A gloved hand locks a cassette lid with this knob, twisting with up to 1 N m. It turns on a plastic spigot, 7 mm across at the top, 7.3 mm at the foot and 14 mm high, under a screw with a 9 mm washer; with heights from the plate that the spigot stands on, it drives two racks of module 1 and 20 degrees, 4 mm thick from 0.1 up, their pitch lines 9 mm either side of the axis, and sits in a 59 mm hole of a lid whose top is at 18. Two opposite pairs of stops on the plate, 3 mm high at radius 24.5 and centred square to the racks, leave 30 degrees and 3 mm between their faces, and a 4 mm ball under a 3.8 mm coil spring (9.7 mm long, 5 N) runs at radius 22 on a track 3 mm high to 3 mm dimples at both ends, 15 degrees either side of a line along the racks. Seen from above it locks clockwise, and each rack then has a tooth gap abreast of the axis. Wet use, 3,000 a year.

Knob, pinion, stops and detent housing turn together, so I mould them as one piece in acetal, which runs on plastic without grease.

The pinion has 18 teeth, which gives the 9 mm pitch radius; 30 degrees moves each rack 4.7 mm. Its lower edge is bevelled to enter between the racks. The bore is 7.3 mm at the top, and the 58 mm disc clears the lid, so only the spigot bears.

Two lugs, 6 x 3 mm, meet the stops before the teeth are strained. At 1 N m each takes 1000 / 24.5 / 2 = 20 N.

A bar about 3 mm thick across the disc is pinched between the fingers and stays below the lid's top. A pointer boss houses ball and spring. Its bore narrows to 3.72 mm at the end and grips the spring's last coil, so the spring stays in when the knob is lifted off.

CAD program (CadQuery, mm):

```python
"""Knob, in its locked place: the plate that the spigot stands on is at z = 26 (LOCK_Z), and the racks run along X."""

import cadquery as cq
from math import acos, cos, pi, radians, sin, tan

DRAFT = 1
LEAST_DRAFT = 0.6
SKIN = 2.5
TOP_Z = 44
LOCK_Z = 26
TEETH, MODULE, BACKLASH, PRESSURE, TURN = 18, 1, 0.16, radians(20), 30
PITCH_R = TEETH * MODULE / 2
KNOB_D = 58
KNOB_Z = 30.4
KNOB_TOP = 43.5
SPIGOT_D = 7
SPIGOT_Z = 40
KNOB_SEAT = SPIGOT_Z - 0.3
STOP_R = 24.5
STOP = (6, 3)
DETENT_R = 22
BALL_D = 4
TRACK_H = 3
SPRING_SEAT = 1
DIMPLES = [(DETENT_R * cos(radians(TURN / 2)), s * DETENT_R * sin(radians(TURN / 2))) for s in (-1, 1)]  # locked, open
DETENT_SPRING = (3.8, 0.5)


def prism(width, length, z0, z1, radius=0, draft=DRAFT):
    """A drafted block, width x length at z0, that narrows toward z1."""
    profile = cq.Sketch().rect(width, length)
    if radius:
        profile = profile.vertices().fillet(radius)
    plane = cq.Plane((0, 0, z0), (1, 0, 0), (0, 0, z1 - z0))
    return cq.Workplane(plane).placeSketch(profile).extrude(abs(z1 - z0), taper=draft)


def peg(d, z0, z1, draft=DRAFT):
    """A drafted boss or core pin that stands on z0 and is d across at its tip, z1."""
    h, base, up = abs(z1 - z0), cq.Vector(0, 0, z0), cq.Vector(0, 0, z1 - z0)
    if draft:
        solid = cq.Solid.makeCone(d / 2 + h * tan(radians(draft)), d / 2, h, base, up)
    else:
        solid = cq.Solid.makeCylinder(d / 2, h, base, up)
    return cq.Workplane(obj=solid)


def bore(d, mouth, end):
    """A cored hole that narrows from its mouth, d across at half its depth."""
    return peg(d - abs(end - mouth) * tan(radians(LEAST_DRAFT)), mouth, end, LEAST_DRAFT)


def pinion_tooth():
    base, root = PITCH_R * cos(PRESSURE), PITCH_R - 1.25 * MODULE
    involute = lambda a: tan(a) - a
    half = lambda r: (pi * MODULE - BACKLASH) / (4 * PITCH_R) + involute(PRESSURE) - involute(acos(min(base / r, 1)))
    side = [(r * cos(half(r)), r * sin(half(r))) for r in (root - 0.3, base, PITCH_R + 0.2, PITCH_R + MODULE)]
    other = [(x, -y) for x, y in side]
    return (
        cq.Workplane("XY", origin=(0, 0, LOCK_Z))
        .moveTo(*side[1])
        .lineTo(*side[0])
        .lineTo(*other[0])
        .lineTo(*other[1])
        .threePointArc(other[2], other[3])
        .lineTo(*side[3])
        .threePointArc(side[2], side[1])
        .close()
        .extrude(KNOB_Z - LOCK_Z)
    )


floor, nose = KNOB_Z + SKIN, LOCK_Z + TRACK_H + 0.4
axis = (0, 0, 0), (0, 0, 1)

knob = peg(KNOB_D, KNOB_Z, floor)  # clear of the lid's hole: only the spigot bears
knob = knob.union(prism(KNOB_D - 2, 3.2, floor, KNOB_TOP, 1.2).rotate(*axis, -TURN / 2))  # the bar that is pinched
knob = knob.union(peg(14, floor, KNOB_TOP))
knob = knob.cut(peg(10, KNOB_TOP, KNOB_SEAT))

# the pointer, which houses the detent
at = (*DIMPLES[0], 0)
knob = knob.union(peg(7.6, floor, KNOB_TOP).translate(at)).union(peg(6.5, KNOB_Z, nose).translate(at))
seat = TOP_Z - SKIN - SPRING_SEAT  # it grips the spring's end coil
knob = knob.cut(bore(BALL_D + 0.15, nose, seat).translate(at))
knob = knob.cut(peg(DETENT_SPRING[0] - 0.08, seat, TOP_Z - SKIN, 0).translate(at))

# stop lugs
lug = prism(*STOP, KNOB_Z, LOCK_Z + 0.5, draft=LEAST_DRAFT).translate((STOP_R, 0, 0))
for angle in (90 - TURN / 2, 270 - TURN / 2):
    knob = knob.union(lug.rotate(*axis, angle))

pinion = cq.Workplane("XY", origin=(0, 0, LOCK_Z)).circle(PITCH_R - 1.25 * MODULE).extrude(KNOB_Z - LOCK_Z)
tooth = pinion_tooth()
for i in range(TEETH):
    pinion = pinion.union(tooth.rotate(*axis, 90 + i * 360 / TEETH))
knob = knob.union(pinion)

# the teeth's lead-in between the racks
lead_in = (
    cq.Workplane("XZ")
    .moveTo(PITCH_R + 0.3, LOCK_Z)
    .lineTo(PITCH_R + 1.3, LOCK_Z)
    .lineTo(PITCH_R + 1.3, LOCK_Z + 1)
    .close()
    .revolve(360, (0, 0, 0), (0, 1, 0))
)
knob = knob.cut(lead_in)
knob = knob.cut(peg(SPIGOT_D + 0.3, LOCK_Z, SPIGOT_Z, LEAST_DRAFT))

result = knob
```
